Three arms in a cleaning robot carry its side brush and its mops. Each has an upright acetal tube on top, 29.4 mm across; two of the arms swing about it, and the third stays put. This part holds that tube from above. Datum: the tube's axis and the top of two chassis posts, which stand at (24, 15) and (24, −15) mm and take 2.9 mm screws. The tube runs from 5.5 mm below the post tops to 2.5 mm above; the arm's flat lid lies at its foot. On this lid the arm's teeth stand in an arc round the tube, from 18.2 mm off its axis outward, and reach up to 1.5 mm below the post tops. In two of the three places a gear motor, 10 × 12 mm, stands at (25.9, 0) with its 3 mm shaft down. It has a centring boss of 4 mm and M1.6 threads 4.5 mm to each side. Its pinion pushes against the arm's teeth with up to 18 N. The arm's motor sticks up through the tube. 600,000 a year.

Bearing and motor seat belong in one piece, because together they fix the 25.9 mm between pinion and toothed arm. At this volume one ABS moulding serves all three places; where no motor is fitted, its holes stay empty.

A plate 2 mm thick lies on the posts. Its outline is drawn tightly round the tube, the two screws and the motor. Under it a collar reaches down to 0.3 mm above the arm's lid, which makes the bearing 7.2 mm long. The bore tapers with the mould's draft and leaves the tube 0.2 to 0.4 mm of play on its diameter. At 18 N the pressure is below 0.1 MPa, so acetal on ABS needs no bush.

The bore runs right through, and the arm's motor passes up inside the tube. The gear motor sits on top, centred by a hole of 4.1 mm and held by two screws from below. All holes lie along the pull, so the mould has no slides.

CAD program (FreeCAD, mm):

```python
"""Swing bracket. The tube's axis is x = y = 0; the post tops lie at z = 36.5."""

import math
import FreeCAD as App
import Part
from FreeCAD import Vector

DRAFT = 0.6  # degrees
WALL = 2.0
GAP = 0.3  # between the collar and the arm's lid
CLEAR = 3.3
MODULE = 0.7
Z_PINION = 14
Z_SECTOR = 60


def apart(a, b):
    return MODULE * (a + b) / 2


def step(point, length, angle):
    return (point[0] + length * math.cos(math.radians(angle)), point[1] + length * math.sin(math.radians(angle)))


def bearing(a, b):
    return math.degrees(math.atan2(b[1] - a[1], b[0] - a[0]))


UNIT_TOP = 31.0
SWING_X, BRACKET_Z, BRACKET_SCREWS = apart(Z_SECTOR, Z_PINION), 36.5, [(24.0, -15.0), (24.0, 15.0)]


def hull(circles, z):
    """The outline drawn at height z round circles (centre, radius) that are listed anticlockwise."""
    ways = [bearing(a, b) - math.degrees(math.acos((r - s) / math.dist(a, b))) for (a, r), (b, s) in zip(circles, circles[1:] + circles[:1])]
    edges = []
    for k, (at, r) in enumerate(circles):
        sweep, (to, s) = (ways[k] - ways[k - 1]) % 360, circles[(k + 1) % len(circles)]
        edges.append(Part.Arc(*[Vector(*step(at, r, ways[k - 1] + sweep * f), z) for f in (0, 0.5, 1)]).toShape())
        edges.append(Part.LineSegment(Vector(*step(at, r, ways[k]), z), Vector(*step(to, s, ways[k]), z)).toShape())
    return Part.Wire(edges)


def drafted_disc(d, start, end, draft=DRAFT):
    """A disc, which has its size at start, drawn along z to end, narrowing by the draft."""
    height = abs(end - start)
    return Part.makeCone(d / 2, d / 2 - height * math.tan(math.radians(draft)), height, Vector(0, 0, start), Vector(0, 0, end - start))


def holes(d, places, mouth, floor):
    return [Part.makeCylinder(d / 2, floor - mouth, Vector(x, y, mouth)) for x, y in places]


SWING_MOTOR_SCREWS = [(SWING_X, s * 4.5) for s in (-1, 1)]

# The plate has its full size at the top and narrows downwards
outline = [((0, 0), 17.2), (BRACKET_SCREWS[0], 4.4), ((SWING_X, 0), 7.5), (BRACKET_SCREWS[1], 4.4)]
inset = WALL * math.tan(math.radians(2))
plate = Part.makeLoft([
    hull([(at, r - inset) for at, r in outline], BRACKET_Z),
    hull(outline, BRACKET_Z + WALL),
], True, True)

collar = drafted_disc(33.6, BRACKET_Z, UNIT_TOP + GAP, draft=2)
bracket = plate.fuse(collar).removeSplitter()

cuts = [drafted_disc(29.78, UNIT_TOP, BRACKET_Z + WALL)]
cuts += holes(CLEAR, BRACKET_SCREWS, BRACKET_Z, BRACKET_Z + WALL)
cuts += holes(4.1, [(SWING_X, 0)], BRACKET_Z, BRACKET_Z + WALL)
cuts += holes(1.8, SWING_MOTOR_SCREWS, BRACKET_Z, BRACKET_Z + WALL)

result = bracket.cut(cuts).removeSplitter()
Part.show(result)
```
